- Holds a rubber washer in the brass cup of a tap valve, and must come out with a screwdriver when the washer is changed.
- Datum: the cup's floor.
- Washer: 4 mm thick with a 4 mm hole. It should be nipped by about 0.2 mm and no more, or its sealing face bulges.
- Cup: M3 tapped hole, with a 3.1 mm clearance mouth 1 mm deep, then thread to 7.5 mm.
- The head hangs in a 12 mm seat hole when the tap is shut. The seat's face is then 3.6 mm from the datum, and 8.4 mm when open, when the head should be out of the hole.
- Always in water. 100,000 a year.

How hard the screw is tightened mustn't decide how far the rubber is squeezed. So it has a shoulder, 4 mm across and 3.8 mm long, that tightens on the cup's floor. The head then nips the 4 mm washer by 0.2 mm every time.

At this quantity it is cold headed from C260 brass wire in two blows, then slotted and thread rolled, with almost no waste. The 7.5 mm head is under twice the shoulder's diameter, which heading can form. It is 2 mm high with a 1 mm slot. Its end is 5.8 mm from the floor, so it clears the seat hole by 2.6 mm when the tap is open.

The M3 thread reaches 5.5 mm and starts one pitch from the shoulder, where rolling has to stop. About 4.5 mm engages, one and a half diameters.

The part in CadQuery (millimetres):

```python
"""Washer screw, drawn upside down: z = 0 is the cup's floor, and the head, which hangs in the tap, points up."""

import cadquery as cq

SEAT_WASHER = (16, 4, 4)
KEEPER_D, KEEPER_PITCH, KEEPER_L = 3, 0.5, 5.5  # M3
KEEPER_BLANK_D = KEEPER_D - 0.65 * KEEPER_PITCH
KEEPER_HEAD_D, KEEPER_HEAD_H, KEEPER_ROUND, SLOT_W, SLOT_H = 7.5, 2, 0.8, 1, 1
KEEPER_SHOULDER = SEAT_WASHER[2] - 0.2  # the head nips the washer

top = KEEPER_SHOULDER + KEEPER_HEAD_H
screw = (
    cq.Workplane("XZ")
    .moveTo(0, -KEEPER_L)
    .lineTo(KEEPER_D / 2, -KEEPER_L)
    .lineTo(KEEPER_D / 2, -KEEPER_PITCH)
    .lineTo(KEEPER_BLANK_D / 2, -KEEPER_PITCH)
    .lineTo(KEEPER_BLANK_D / 2, 0)
    .lineTo(SEAT_WASHER[1] / 2, 0)
    .lineTo(SEAT_WASHER[1] / 2, KEEPER_SHOULDER)
    .lineTo(KEEPER_HEAD_D / 2, KEEPER_SHOULDER)
    .lineTo(KEEPER_HEAD_D / 2, top - KEEPER_ROUND)
    .tangentArcPoint((KEEPER_HEAD_D / 2 - KEEPER_ROUND, top), relative=False)
    .lineTo(0, top)
    .close()
    .revolve(360, (0, 0, 0), (0, 1, 0))
)
slot = (
    cq.Workplane("XY", origin=(0, 0, top - SLOT_H))
    .rect(2 * KEEPER_HEAD_D, SLOT_W)
    .extrude(2 * SLOT_H)
)

result = screw.cut(slot)
```
